A rollator's hand brake presses on its right rear tyre. The shoe slides along the frame's leg, pushed by a cable's sheath.

Distances run up the leg from the rear axle, and outward from the leg's middle:
- Leg: flat oval tube, 52 deep and 24 wide, in line with the axle.
- Tyre: 150 mm across, from 29 to 63 mm outward. Keep 1 mm off it when released; 2.2 mm of travel brings the brake fully on.
- Cable: 1.5 mm wire, 19 mm outward, parallel to the leg. The sheath ends in an M6 adjuster above the shoe.
- Return spring: 9 mm across, from 68 to 90 mm, round the wire.
- Bolts cross the leg; the lower one's nut ends at 82 mm. The upper one's nut, under the leg, begins at 149 mm and may serve as a stop.

Parked, the shoe presses with 260 N. Rain and grit. 3,000 a year.

The cable pushes 19 mm outward and the tyre pushes back at about 46, so the shoe wants to tilt: 260 N x 27 mm = 7 N m. A sleeve 43 mm long round the leg takes this with about 160 N at each end. It fits between the two nuts with its travel.

An outrigger carries the brake plate from the sleeve to the tread. It is a triangle with two windows, which keeps the walls thin and even. The plate's face stands at 76 mm, 1 mm off the tyre, and three V grooves drain it and bite the tread.

The part is moulded in glass-filled nylon, which slides on the leg and does not rust. The bore tapers by half a degree for its slide, and clears the leg by about 0.3 mm a side at its tight end.

A boss on the cable's line is tapped M6, 14 mm deep, for the adjuster; a pocket below it seats the spring. A tail under the leg reaches up to 149 mm and rests on the nut when the brake is off.

The model, in FreeCAD:

```python
"""Right brake shoe."""

import math
import FreeCAD as App
import Part
from FreeCAD import Vector

sides = (-1, 1)
draft = 1
rear_wheel_d = 150
beam_deep = 52
beam_wide = 24
beam_start = 68
leg_bolts_at = (78, 153)
shoe_span = (93, 136)
shoe_wall = 3
shoe_gap = 1
wire_z = 19
spring_d = 9
spring_fitted = 22
shoe_grooves = (-4, 0, 4)
rear_tyre_z = 46
rear_tyre_wide = 34

XY = App.Placement()
XZ = App.Placement(Vector(), App.Rotation(Vector(1, 0, 0), 90))
YZ = App.Placement(Vector(), App.Rotation(Vector(1, 1, 1), 120))


def tan(angle):
    return math.tan(math.radians(angle))


def corner(before, point, after, z, inset):
    """Start, middle and end of a corner (x, y, radius) of an anticlockwise polyline, moved inwards by the inset."""
    p, r = Vector(point[0], point[1], z), point[2] if len(point) > 2 else 0
    a = (Vector(before[0], before[1], z) - p).normalize()
    b = (Vector(after[0], after[1], z) - p).normalize()
    half = a.getAngle(b) / 2
    middle = (a + b).normalize()
    inwards = 1 if b.cross(a).z > 0 else -1
    p = p + middle * (inwards * inset / math.sin(half))
    if not r:
        return p, p, p
    r -= inset
    return p + a * (r / math.tan(half)), p + middle * (r / math.sin(half) - r), p + b * (r / math.tan(half))


def outline(points, z=0, inset=0):
    """A wire through corners (x, y) or (x, y, radius)."""
    if sum(a[0] * b[1] - b[0] * a[1] for a, b in zip(points, points[1:] + points[:1])) < 0:
        points = points[::-1]
    corners = [corner(points[i - 1], p, points[(i + 1) % len(points)], z, inset) for i, p in enumerate(points)]
    edges = []
    for (start, middle, end), following in zip(corners, corners[1:] + corners[:1]):
        if (end - start).Length > 1e-6:
            edges.append(Part.Arc(start, middle, end).toShape())
        if (following[0] - end).Length > 1e-6:
            edges.append(Part.LineSegment(end, following[0]).toShape())
    return Part.Wire(edges)


def oval(long, wide, x):
    """A slot's wire across the X axis."""
    r = wide / 2
    s = long / 2 - r
    return Part.Wire([
        Part.LineSegment(Vector(x, -s, -r), Vector(x, s, -r)).toShape(),
        Part.Arc(Vector(x, s, -r), Vector(x, s + r, 0), Vector(x, s, r)).toShape(),
        Part.LineSegment(Vector(x, s, r), Vector(x, -s, r)).toShape(),
        Part.Arc(Vector(x, -s, r), Vector(x, -s - r, 0), Vector(x, -s, -r)).toShape(),
    ])


def pad(points, z0, z1, taper=0, on=XY):
    """Extrudes an outline from z0 to z1, narrowing on the way by the taper."""
    if taper:
        inset = abs(z1 - z0) * tan(taper)
        solid = Part.makeLoft([outline(points, z0), outline(points, z1, inset)], True, True)
    else:
        solid = Part.Face(outline(points, z0)).extrude(Vector(0, 0, z1 - z0))
    return solid.transformed(on.toMatrix())


def peg(d, x0, x1):
    """A round boss or hole along the wire."""
    return Part.makeCylinder(d / 2, x1 - x0, Vector(x0, 0, wire_z), Vector(1, 0, 0))


shoe_face = rear_wheel_d / 2 + shoe_gap
shoe_tail = leg_bolts_at[1] - 4
spring_seat = beam_start + spring_fitted
shoe_drilled, shoe_tapped, shoe_wire_way = 18, 14, [(spring_seat, 4.9), (shoe_span[1], 4.7)]


def shoe_bore():
    x0, x1 = shoe_span[0] - 6, shoe_span[1]
    long, wide = beam_deep + 1.3, beam_wide + 1.3
    narrowing = 2 * (x1 - x0) * tan(0.5)
    return Part.makeLoft([oval(long, wide, x1), oval(long - narrowing, wide - narrowing, x0)], True, True)


def shoe_moulding(side):
    """Slides on the leg; the cable's sheath pushes its plate on to the tread."""
    x0, x1 = shoe_span
    outer, y, z = rear_tyre_z + rear_tyre_wide / 2 - 1, beam_deep / 2 + shoe_wall + 0.5, beam_wide / 2 + shoe_wall + 0.5
    rigger = [(x0, 14), (x1 - 10, 14), (shoe_face + 5, outer, 1.5), (shoe_face, outer, 1), (shoe_face, 29, 1), (x0, 22)]
    windows = (
        [(x0 + 3.4, 14), (x1 - 14.5, 14), (x0 + 8, 37, 0.6), (x0 + 3.4, 23)],
        [(shoe_face + 3.6, 31, 0.6), (x0 + 0.8, 25.4, 0.6), (x0 + 5.4, 39.9, 0.6), (shoe_face + 3.6, 58.7, 0.6)],
    )
    halves = [pad(rigger, 0, hand * 19, draft, XZ) for hand in sides]
    part = halves[0].fuse(halves[1]).removeSplitter()
    for hand in sides:
        for window in windows:
            part = part.cut(pad(window, hand * 19, 0, draft, XZ))
    part = part.common(pad([(-18, 10), (18, 10), (10, 30), (8, outer + 1), (-8, outer + 1), (-10, 30)], 70, x1, on=YZ))
    sleeve = pad([(0, z + 0.2), (-y, z - 0.2, 15), (-y, 0.2 - z, 15), (0, -z - 0.2), (y, 0.2 - z, 15), (y, z - 0.2, 15)], x0, x1, on=YZ)
    part = part.fuse(sleeve).removeSplitter()
    part = part.fuse(peg(11.6, spring_seat - 2, x1)).removeSplitter()
    part = part.cut(shoe_bore())
    for groove in shoe_grooves:  # drain the plate and bite the tread
        part = part.cut(pad([(shoe_face - 0.2, groove - 1.2), (shoe_face + 0.8, groove), (shoe_face - 0.2, groove + 1.2)], 28, outer + 1))
    stop = Part.makeBox(shoe_tail - x1, 2.6, 6, Vector(x1, -side * (beam_deep / 2 + 2) - 1.3, -3))
    part = part.fuse(stop).removeSplitter()  # stops against the upper nut
    part = part.cut(peg(spring_d + 0.4, spring_seat - 3, spring_seat))
    for x, d in shoe_wire_way:
        way = x1 - shoe_drilled - x
        part = part.cut(Part.makeCone(d / 2, 4.3 / 2, abs(way), Vector(x, 0, wire_z), Vector(way, 0, 0)))
    return part


side = 1

x1 = shoe_span[1]
part = shoe_moulding(side)
part = part.cut(peg(6, x1 - shoe_tapped, x1))
part = part.cut(peg(5, x1 - shoe_drilled, x1))

result = part.removeSplitter()
Part.show(result)
```
